- Carries the rubber buffer on which the drive bars of a circuit breaker come to rest when the contacts are open.
- Datum: the inner face of the box's end plate, 4 mm mild steel. It is part of the sealed wall and must not be pierced here.
- The bars end in a steel pad 20 mm high and 18.6 mm wide. At rest its face stands 16 mm from the end plate, on the box's centre line and 84 mm above the box's mounting face.
- The buffer is bought: 20 mm in diameter, 8 mm thick, with an M6 stud 6 mm long. It must be replaceable.
- A shock absorber takes the opening blow. At rest two springs press the bars on the buffer with 2 x 2.4 N/mm x 42 mm = 200 N.
- One per breaker, 1,000 a year.

Between pad and end plate there are 16 mm, and the buffer fills 8. The boss is the other 8 mm.

It also gives the stud its thread. The stud is 6 mm long and the end plate only 4 mm thick, so a thread in the plate would break through the sealed wall. In the boss the M6 thread runs right through, and the stud ends 2 mm short of the plate.

The diameter is 20 mm, the same as the buffer's, so the rubber is backed almost to its edge. The 200 N only presses the boss against the plate: 200 / 255 mm² = 0.8 MPa.

It is a plain ring turned from S235 bar, chamfered 0.5 mm at both ends and welded to the plate, which is of the same steel.

CAD program (build123d, mm):

```python
"""Buffer boss."""

from functools import cache
from build123d import *

LEAD_IN = (0.55, 1.5)  # 20 degrees: how much the mouth of a bore opens a side, and over what length
BOX_LONG = 760
END_THICK = 4
END = BOX_LONG / 2
END_INSIDE = END - END_THICK
BAR_END = 360
BUFFER_SIZE = (20, 8)


def half_section(points, plane=Plane.XZ):
    """A closed outline through points (u, v) or (u, v, corner radius)."""
    with BuildSketch(plane) as section:
        with BuildLine():
            Polyline(*[point[:2] for point in points], close=True)
        make_face()
        for u, v, radius in (point for point in points if len(point) == 3):
            fillet(section.vertices().sort_by_distance((u, v, 0))[0], radius)
    return section.sketch


def stepped(start, *steps, bore=0, edge=0.5, lead_in=False):
    """Half the section of a turned piece: steps are (diameter, to z); both ends are chamfered, and the bore's mouths may have a lead-in."""
    points, z = [], start
    for diameter, to in steps:
        points += [(diameter / 2, z), (diameter / 2, to)]
        z = to
    first, last = points[0][0], points[-1][0]
    if edge:
        points = [(first - edge, start), (first, start + edge), *points[1:-1], (last, z - edge), (last - edge, z)]
    if lead_in:
        return half_section([(bore / 2, start + LEAD_IN[1]), (bore / 2 + LEAD_IN[0], start), *points, (bore / 2 + LEAD_IN[0], z), (bore / 2, z - LEAD_IN[1])])
    return half_section([(bore / 2, start), *points, (bore / 2, z)])


@cache
def make_ring(bore, outside, long, edge=0):
    with BuildPart() as ring:
        revolve(stepped(0, (outside, long), bore=bore, edge=edge), Axis.Z)
    return ring.part


result = make_ring(6, BUFFER_SIZE[0], END_INSIDE - BAR_END - BUFFER_SIZE[1], 0.5)
```
